A drone's camera hangs on the door that closes its belly.

Datum: x from the centre plane, y toward the back, z from the tail.

- Opening: 180 wide, z 226.5 to 416.5, rear corners cut by 28; front neck 55 wide to z 440.5, rear neck 19 wide, running on past z 214. Its ledge, 5 mm wide but slotted 10.8 wide to z 214 in the rear neck for the hook, lies 1.05 under the body surface (y -49 at z 212, -61 at z 440).
- Rear: a 2 mm wall at z 211 with a notch 10.8 wide, floor at y -43.8. The ledge's edge at z 214 can bear weight.
- Front: lock stem 8 mm, axis z 426; its cam, 12 mm wide and 7 mm behind y -62.5, turns 90 degrees between stops, from the nose to +x, on a 12.6 mm wave washer 0.8 high.
- Dampers, M3: x ±62, z 252 and 345, seats y -20.
- Contact pad, M3: x ±27, z 378, y -22; 16 spring pins press it outward, and it may give 1.5 mm.
- Lens: 62 mm, z 296.5; a soft foam ring closes the gap between it and the cover.
- 37 N outward; rain; 1,500 a year.

Posts, hook, lens tube and lock seat on one curved panel call for moulding; ASA stands the sun.

The panel clears its opening by about 1.5 mm. Its rim stands 1 mm proud and laps the ledge, which leaves 1.05 mm for a foam seal. At the hook's slot the panel ends 1.8 mm short of the ledge's edge, and the seal must bridge the slot.

At the rear an 8.2 x 3.4 mm hook rests in the wall's notch. When the craft stands nose up, a shoulder with 0.2 mm of play rests on the ledge's edge, carries the weight and keeps the pad in line. At the front a 16.5 mm boss guides the stem in an 8.3 mm bore, and two stops limit the cam.

Six posts take M3 inserts. Thin ribs, 0.8 mm at their tops, join them and lead their load round the lens to hook and lock. Whether the pad stays within 1.5 mm is to be tested.

The lens tube is 73.4 mm wide at its inner end, which leaves 5.7 mm round the lens for the foam ring and the camera's swing together. Ribs and posts have 0.65 degrees of draft.

CAD program (CadQuery, mm):

```python
"""Payload cover. Its hook rests in the notch of the rear wall. Four posts carry the camera's dampers, and two the contact pad, so that no spring pin bears on the camera.
Braces lead the load of all six round the lens to the hook and the lock. Nose up, the hook's shoulder stands on the ledge's edge, and keeps the pad in line with the pins."""

import math
import cadquery as cq

BODY_ROWS = [  # z, half width, belly, back
    (-45, 30, 6, 9), (0, 62, 1, 17), (20, 75, -6, 20), (82, 98, -24, 30), (150, 112, -39, 40), (212, 118, -49, 47), (296, 121, -57, 55), (380, 121, -60, 60), (440, 118, -61, 62),
    (500, 113, -61, 62), (540, 108, -60, 60), (575, 102, -57, 56), (632, 80, -47, 43), (660, 60, -37, 30), (677, 38, -25, 17), (685, 20, -15, 7), (688, 0, -4, -4)]
SHOULDERS, SHOULDER_FADE = [(0, 1), (290, 1), (430, 3), (520, 3), (590, 2), (660, 1), (700, 1)], (90, 135)  # z, squareness of the back (1 is an ellipse); x over which it runs out
LEADING_EDGE = [(0, 488), (186, 488), (271, 485), (346, 480), (422, 472), (516, 460), (566, 452)]  # x, z
TRAILING_EDGE = [(0, -40), (30, -27), (63, 5), (82, 26), (101, 44), (128, 56), (184, 60), (278, 67), (353, 78), (427, 95), (484, 120), (522, 147), (541, 171), (548, 183), (566, 205)]
AEROFOIL = [(-1, -7, 0), (0, 0, 0), (0.04, 0.28, 0.2), (0.15, 0.7, 0.62), (0.3, 0.95, 0.95), (0.42, 1, 1), (0.7, 0.68, 0.62), (1, 0.23, 0)]  # share of the way to the hinge, thickness squared, camber
ROOT_X, CHORD_Y, HINGE_Z, PANEL_SPAN = 129, 3, 232, 419
ROOT_THICK, TIP_THICK, CAMBER = 31, 22, 3
DIHEDRAL = 2
INCIDENCE = 1
ROOT_FILLET, FILLET_FROM, FILLET_TO, EDGE_WEDGE = 0.72, 50, 160, 0.3
BODY_STATIONS = [0, 11, 23, 35, 47, 59, 70, 81, 90, 98, 105, 111, 116, 120, 124, 128, 132, 136, 141, 147, 154, 163, 174, 189, 208]
SKIN = 0.9
PLATE = 2
LEAST_DRAFT = 0.65
REACH = 200
GAP, LEDGE, PANEL = 1.5, 5, 1
BAY_W, BAY_Z, BAY_R, BAY_CHAMFER = 180, (226.5, 416.5), 20, 28
TONGUE_W, TONGUE_Z, TONGUE_R, TAB_W, TAB_Z = 55, 440.5, 6, 19, 214
COVER, RIM_W, FIELD_STEP, LOCK_PAD_Z = 1.3, 10, 0.8, 385  # the rim stands a panel's thickness proud; COVER is the depth of the inner face
REBATE, REBATE_X = (2.5, 0.35), (62, 70)  # along the cover's rear and front edges: width, depth; how far out
LENS_Z, LENS_HOLE, SHROUD_Y = 296.5, 74, -38
KNOB_Y = -62.5
KNOB_Z = 426
KNOB_STEM = 8
LOCK_BOSS = 16.5
LOCK_DEEP = 6.7
CAM_SEAT = 7
CAM_W = 12
STOP = (10, 3)
STOP_AT = 7
STEM_PLAY = 0.3
WAVE_OD = 12.6
WAVE_HIGH = 0.8
HOOK_Z, HOOK_Y, HOOK_W, HOOK_STEM, PAD_T, FRAME_Y, FRAME_T = (208, 219.5), (-43.8, -40.4), 9.2, 3.6, 2.5, -32, 0.8
HOOK_REST_Y, HOOK_REST_PLAY = -48.1, 0.2  # the hook's shoulder reaches out to the ledge's outer face
BRACE_Z, BRACE_END, SIDE_RIB_Y, CROSS_RIB = (232, 314), (3, 421), -24, (79, 404)  # the braces leave the hook's ribs, meet the side ribs, and end in the lock's boss; x, z
BRIDGE_Y = -8.5
BOSS_D = 6.5
CARRIER_Y = -10
DAMPER = 10
DAMPER_AT, CONTACT_Z, CONTACT_PITCH, CONTACT_H, PIN_OUT = [(x, z) for x in (-62, 62) for z in (252, 345)], 378, 54, 6, 1.5  # the spring pins stand at half of their stroke
INSERT_HOLE = 3.9
SIDES, BELLY, BACK = (1, -1), -1, 1


def tan(degrees):
    return math.tan(math.radians(degrees))


def curve(rows, column=1):
    """A smooth function through a column of a table, that never overshoots it and runs on straight."""
    xs, ys = [r[0] for r in rows], [r[column] for r in rows]
    rates = [(d - c) / (b - a) for a, b, c, d in zip(xs, xs[1:], ys, ys[1:])]
    slopes = [rates[0], *(2 * p * q / (p + q) if p * q > 0 else 0 for p, q in zip(rates, rates[1:])), rates[-1]]

    def at(x):
        if not xs[0] < x < xs[-1]:
            k = 0 if x <= xs[0] else -1
            return ys[k] + slopes[k] * (x - xs[k])
        k = sum(start <= x for start in xs) - 1
        h = xs[k + 1] - xs[k]
        t = (x - xs[k]) / h
        return (1 + 2 * t) * (1 - t) ** 2 * ys[k] + t * (1 - t) ** 2 * h * slopes[k] + t * t * (3 - 2 * t) * ys[k + 1] + t * t * (t - 1) * h * slopes[k + 1]
    return at


def larger(a, b, blend):
    """The larger of two values, with a fillet where they come within blend of each other."""
    return max(a, b) + max(blend - abs(a - b), 0) ** 3 / (6 * blend * blend)


def ramp(x, start, end):
    t = min(max((x - start) / (end - start), 0), 1)
    return t * t * (3 - 2 * t)


def root(square):
    return math.copysign(math.sqrt(abs(square)), square)


def crossing(f, inside, outside):
    """Where f changes sign between two values."""
    for _ in range(40):
        middle = (inside + outside) / 2
        inside, outside = (middle, outside) if (f(middle) > 0) == (f(inside) > 0) else (inside, middle)
    return inside


def wedge(half, distance, edge, slope=EDGE_WEDGE):
    """A half thickness that is brought down to a thin edge."""
    return -larger(-half, -edge - slope * distance, min(0.2 * abs(distance), 6) + 0.01)


class Skin:
    """A streamlined body, lofted through chordwise sections at stations along X. Each runs along Z from front(x) to back(x); section(x, z) gives its middle and its half thickness along Y."""

    def __init__(self, stations, section, front, back, points=32, steepest=10, land=0.55):
        self.stations, self.section, self.front, self.back, self.points, self.steepest, self.land = stations, section, front, back, points, steepest, land

    def spot(self, x, share, side):
        z = self.front(x) + (self.back(x) - self.front(x)) * (1 - math.cos(2.4 * share)) / (1 - math.cos(2.4))
        middle, half = self.section(x, z)
        return cq.Vector(x, middle + (math.copysign(half, side * share) if share else 0), z)

    def profile(self, x, side, depth):
        """One side of a section, depth under the surface, from the leading edge back."""
        points = []
        for share in (k / self.points for k in range(self.points + 1)):
            out = cq.Vector(side, 0, 0).cross(self.spot(x, min(share + 0.004, 1), side) - self.spot(x, share - 0.004, side)).normalized()
            sweep = (self.spot(x + 0.5, share, side) - self.spot(x - 0.5, share, side)).dot(out)
            points.append(self.spot(x, share, side) - out * (depth * math.hypot(1, min(abs(sweep), self.steepest))))
        points[-1] = self.spot(x, 1, side) - cq.Vector(0, side * depth * math.hypot(1, min(abs(sweep), self.steepest)), 0)  # the trailing edge is cut square
        if depth > 0:
            for k in range(1, 6):  # the inside of a sharp nose fills up
                points[k] = cq.Vector(x, points[0].y + side * max(side * (points[k].y - points[0].y), 0.12 * k), min(points[k].z, points[k - 1].z - 0.03 * k))
        return points

    @staticmethod
    def spline(points, side, way):
        ends = [cq.Vector(0, side * abs(points[1].y - points[0].y), 0), points[-1] - points[-2]]
        return cq.Edge.makeSpline(points[::way], tangents=[end * way for end in ends[::way]], parameters=list(range(len(points))), scale=False)

    def shell(self, side, outer, inner):
        """The layer of one side between two depths. An outside layer ends in a small trimmed land at the leading edge."""
        def section(x):
            a, b = self.profile(x, side, outer), self.profile(x, side, inner)
            if outer == 0:
                corner = self.spot(x, self.land / self.points, side)
                face = cq.Edge.makeSpline([corner, *a[1:]], parameters=[self.land, *range(1, len(a))])
                nose = [b[0], cq.Vector(x, a[0].y, corner.z), corner]
            else:
                face, nose = self.spline(a, side, 1), [b[0], a[0]]
            return cq.Wire.assembleEdges([face, cq.Edge.makeLine(a[-1], b[-1]), self.spline(b, side, -1), *(cq.Edge.makeLine(*ends) for ends in zip(nose, nose[1:]))])
        return cq.Solid.makeLoft([section(x) for x in self.stations])

    def solid(self, depth=0):
        """All that lies deeper than depth."""
        def kept_apart(x, side):
            points = self.profile(x, side, depth)
            middles = [self.section(x, p.z)[0] for p in points]
            return [cq.Vector(x, m + side * larger(side * (p.y - m), 0.2, 0.6), p.z) if depth > 0 and k > self.points / 2 else p for k, (p, m) in enumerate(zip(points, middles))]
        pairs = [(kept_apart(x, BELLY), kept_apart(x, BACK)) for x in self.stations]
        return cq.Solid.makeLoft([cq.Wire.assembleEdges([self.spline(a, BELLY, -1), self.spline(b, BACK, 1), cq.Edge.makeLine(b[-1], a[-1])]) for a, b in pairs])


leading_edge, trailing_edge, fullness, arch = curve(LEADING_EDGE), curve(TRAILING_EDGE), curve(AEROFOIL), curve(AEROFOIL, 2)
body_width2 = curve([(z, w * w) for z, w, belly, back in BODY_ROWS])
body_flatness = curve([(z, (back - belly) / 2 / w) for z, w, belly, back in BODY_ROWS[:-2]])
body_middle = curve([(z, (belly + back) / 2) for z, w, belly, back in BODY_ROWS])


def camber_line(z, share):
    return (z - HINGE_Z) * tan(INCIDENCE) + CAMBER * arch(min(max(share, 0), 1))


def airframe_section(x, z):
    """The elliptic body, blended into the wing."""
    x = abs(x)
    share, edge = (leading_edge(x) - z) / (leading_edge(x) - HINGE_Z), SKIN + 0.1
    half = (ROOT_THICK + (TIP_THICK - ROOT_THICK) * (x - ROOT_X) / PANEL_SPAN) / 2
    wing = half ** 2 * fullness(share) if share < 1 else (edge + (half * root(fullness(1)) - edge) * (z - trailing_edge(x)) / (HINGE_Z - trailing_edge(x))) ** 2
    depth2 = body_flatness(z) ** 2 * body_width2(z)
    both = root(larger(depth2 - (body_flatness(z) * x) ** 2, wing, ROOT_FILLET * max(depth2, 1)))
    outboard = ramp(x, FILLET_FROM, FILLET_TO)
    return body_middle(z) * (1 - outboard) + (CHORD_Y + (x - ROOT_X) * tan(DIHEDRAL) + camber_line(z, share)) * outboard, wedge(both, z - trailing_edge(x), edge)


squareness = curve(SHOULDERS)


def body_section(x, z):
    """The airframe's section, with square shoulders over the battery bay."""
    (middle, half), crown = airframe_section(x, z), max(airframe_section(0, z)[1], 1)
    share = min(max(half / crown, 0), 1)
    rise = crown * (1 - share - (1 - share) ** squareness(z)) * (1 - ramp(abs(x), *SHOULDER_FADE))
    return middle + rise / 2, half + rise / 2


fronts = {}


def airframe_front(x):
    if x not in fronts:
        fronts[x] = crossing(lambda z: airframe_section(x, z)[1], HINGE_Z, BODY_ROWS[-1][0] + 1)
    return fronts[x]


BODY = Skin([-x for x in BODY_STATIONS[:0:-1]] + BODY_STATIONS, body_section, airframe_front, lambda x: trailing_edge(abs(x)))


def on_belly(x, y, z):
    """A place whose Z points out of the belly, and whose Y points to the nose."""
    return cq.Location((x, y, z), (90, 0, 0))


def both_sides(points):
    return points + [(-x, z) for x, z in points[::-1] if x]


def window(width, span, radius, inset=0):
    return (
        cq.Workplane("XZ", origin=(0, 0, sum(span) / 2))
        .rect(width - 2 * inset, span[1] - span[0] - 2 * inset)
        .extrude(REACH)
        .edges("|Y")
        .fillet(max(radius - inset, 2))
    )


def bay_plan(inset):
    x, (low, high), cut = BAY_W / 2 - inset, BAY_Z, BAY_CHAMFER - 0.6 * inset
    plan = (
        cq.Workplane("XZ")
        .polyline(both_sides([(x - cut, low + inset), (x, low + inset + cut), (x, high - inset)]))
        .close()
        .extrude(REACH)
    )
    plan = plan.edges("|Y and >Z").fillet(BAY_R - inset)
    return plan.edges("|Y").filter(lambda e: e.Center().z < LENS_Z).fillet(6)


def tongue_plan(inset):
    return window(TONGUE_W, (LOCK_PAD_Z, TONGUE_Z), TONGUE_R, inset)


def tab_plan(inset):
    return window(TAB_W, (TAB_Z, BAY_Z[0] + 2 * RIM_W), 2, inset)


def trimmed(shell, plan):
    return cq.Workplane(obj=shell).intersect(plan)


def peg(tip_d, length):
    """Sizes of a cone that stands on its tip and widens by the draft."""
    return tip_d / 2, tip_d / 2 + length * tan(LEAST_DRAFT), length


def cored(mouth_d, depth):
    """Sizes of a cored hole, that narrows from its mouth by the draft."""
    return mouth_d / 2, mouth_d / 2 - depth * tan(LEAST_DRAFT), depth


def cored_to_wall(places, mouth_d, depth, wall):
    """Holes that end on the inner face of the body's wall."""
    holes = [cq.Solid.makeCone(*cored(mouth_d, depth)).moved(place) for place in places]
    return cq.Workplane(obj=cq.Compound.makeCompound(holes)).intersect(BODY.solid(wall))


def bay_opening(inset, hook_z):
    """Inside the payload cover's ledge, with the way for its hook."""
    return bay_plan(LEDGE + inset).union(tongue_plan(LEDGE + inset)).union(window(HOOK_W + 1.6 - 2 * inset, (hook_z, LENS_Z), 0))


DAMPER_Y, PAD_Y = CARRIER_Y - DAMPER, BRIDGE_Y - 2 * CONTACT_H - PIN_OUT
CONTACT_HOLES = [(side * CONTACT_PITCH / 2, 0) for side in SIDES]
COVER_POSTS = [*((x, DAMPER_Y, z) for x, z in DAMPER_AT), *((x, PAD_Y, CONTACT_Z) for x, _ in CONTACT_HOLES)]


def cover_plan():
    return bay_plan(GAP).union(tongue_plan(GAP)).union(tab_plan(GAP + 0.3))


def drafted(plane, width, height, length):
    """A bar that starts as a rectangle and widens by the draft."""
    more = 2 * abs(length) * tan(LEAST_DRAFT)
    return plane.rect(width, height).workplane(offset=length).rect(width + more, height + more).loft(ruled=True)


def cover_rib(start, end, top):
    """From x, z to x, z; it thickens from its top at y toward the cover."""
    middle = ((start[0] + end[0]) / 2, top, (start[1] + end[1]) / 2)
    along = (end[0] - start[0], 0, end[1] - start[1])
    return drafted(cq.Workplane(cq.Plane(middle, along, (0, -1, 0))), math.dist(start, end), FRAME_T, 30)


field = bay_plan(GAP + RIM_W).cut(window(TONGUE_W - 2 * GAP, (LOCK_PAD_Z, TONGUE_Z), 0))
rebates = cq.Workplane("XZ")
for z, x, middle in zip((BAY_Z[0] + GAP, BAY_Z[1] - GAP), REBATE_X, (TAB_W - 2 * GAP - 0.6, TONGUE_W - 2 * GAP)):
    rebates = rebates.union(
        cq.Workplane("XZ")
        .pushPoints([(side * (x + middle / 2) / 2, z) for side in SIDES])
        .rect(x - middle / 2, 2 * REBATE[0])
        .extrude(REACH)
    )

(x, low), (_, high) = DAMPER_AT[:2]
hook_x, knee, boss_y = HOOK_W / 2 - FRAME_T, (-x, BRACE_Z[1]), KNOB_Y + LOCK_DEEP
inside = cover_rib((-CROSS_RIB[0], CROSS_RIB[1]), CROSS_RIB, FRAME_Y)
for start, end, top in (((hook_x, HOOK_Z[1] - 1), (hook_x, low), FRAME_Y), ((hook_x, BRACE_Z[0]), knee, FRAME_Y), (knee, BRACE_END, FRAME_Y), ((-x, low), (-x, high), SIDE_RIB_Y)):
    for side in SIDES:
        inside = inside.union(cover_rib((side * start[0], start[1]), (side * end[0], end[1]), top))
inside = inside.cut(  # the braces slope down to pass under the cam
    cq.Workplane("YZ", origin=(-TONGUE_W / 2, 0, 0))
    .polyline([(FRAME_Y, CROSS_RIB[1] + 2), (boss_y - 0.2, KNOB_Z - LOCK_BOSS / 2), (boss_y - 0.2, KNOB_Z), (FRAME_Y, KNOB_Z)])
    .close()
    .extrude(TONGUE_W)
)
for at in COVER_POSTS:
    inside = inside.union(cq.Solid.makeCone(*peg(BOSS_D + 0.5, 45)).moved(on_belly(*at)))
inside = inside.union(cq.Solid.makeCone(*peg(LENS_HOLE + 1.6, 25)).moved(on_belly(0, SHROUD_Y, LENS_Z)))
for z in (low, high):  # ribs from post to post
    inside = inside.union(cover_rib((x, z), (-x, z), FRAME_Y))
for contact_x, _ in CONTACT_HOLES:
    inside = inside.union(cover_rib((contact_x, high), (contact_x, CONTACT_Z - BOSS_D / 2 + 0.5), FRAME_Y))
stop_y, stop_out = KNOB_Y + CAM_SEAT + PLATE, (CAM_W + STOP[0]) / 2
inside = (
    inside
    # the cam's two stops
    .union(drafted(cq.Workplane("XZ", origin=(-stop_out, stop_y, KNOB_Z + STOP_AT)), STOP[0], STOP[1], 10))
    .union(drafted(cq.Workplane("XZ", origin=(STOP_AT, stop_y, KNOB_Z - stop_out)), STOP[1], STOP[0], 10))
    # the hook's stem
    .union(drafted(cq.Workplane("XZ", origin=(0, HOOK_Y[1], HOOK_Z[1] - (HOOK_STEM - 0.2) / 2)), HOOK_W, HOOK_STEM - 0.2, 16))
    .intersect(BODY.solid(-PANEL / 10))
    .union(
        cq.Workplane("XY", origin=(0, sum(HOOK_Y) / 2, sum(HOOK_Z) / 2 - 0.5))
        .box(HOOK_W - 1, HOOK_Y[1] - HOOK_Y[0], HOOK_Z[1] - HOOK_Z[0] - 1)
    )
    # the hook's shoulder
    .union(drafted(
        cq.Workplane("XZ", origin=(0, HOOK_REST_Y, TAB_Z + HOOK_REST_PLAY + HOOK_STEM / 2)),
        HOOK_W - 1.5, HOOK_STEM, HOOK_REST_Y - sum(HOOK_Y) / 2,
    ))
)

lock = cq.Workplane("XZ", origin=(0, boss_y, KNOB_Z))
cover = (
    trimmed(BODY.shell(BELLY, -PANEL, COVER), cover_plan())
    .cut(cq.Workplane(obj=BODY.shell(BELLY, 0, PAD_T)).cut(bay_opening(0.6, TAB_Z)))
    .cut(trimmed(BODY.shell(BELLY, -2 * PANEL, FIELD_STEP - PANEL), field))
    .cut(trimmed(BODY.shell(BELLY, -2 * PANEL, REBATE[1] - PANEL), rebates))
    .union(trimmed(BODY.shell(BELLY, COVER / 2, PAD_T), tongue_plan(LEDGE + 0.8)))  # pad under the lock
    .union(inside)
    .union(cq.Solid.makeCone(*peg(LOCK_BOSS, LOCK_DEEP - 0.05)).moved(on_belly(0, boss_y, KNOB_Z)))
    .cut(lock.circle((KNOB_STEM + STEM_PLAY) / 2).extrude(LOCK_DEEP))
    .cut(lock.circle(WAVE_OD / 2 + 0.2).extrude(LOCK_DEEP - CAM_SEAT + WAVE_HIGH))
    .cut(cq.Solid.makeCone(*peg(LENS_HOLE - 0.6, 30)).moved(on_belly(0, SHROUD_Y, LENS_Z)))
    .cut(cored_to_wall([on_belly(*at) for at in COVER_POSTS], INSERT_HOLE, 45, COVER + 0.1))
)

result = cover
```
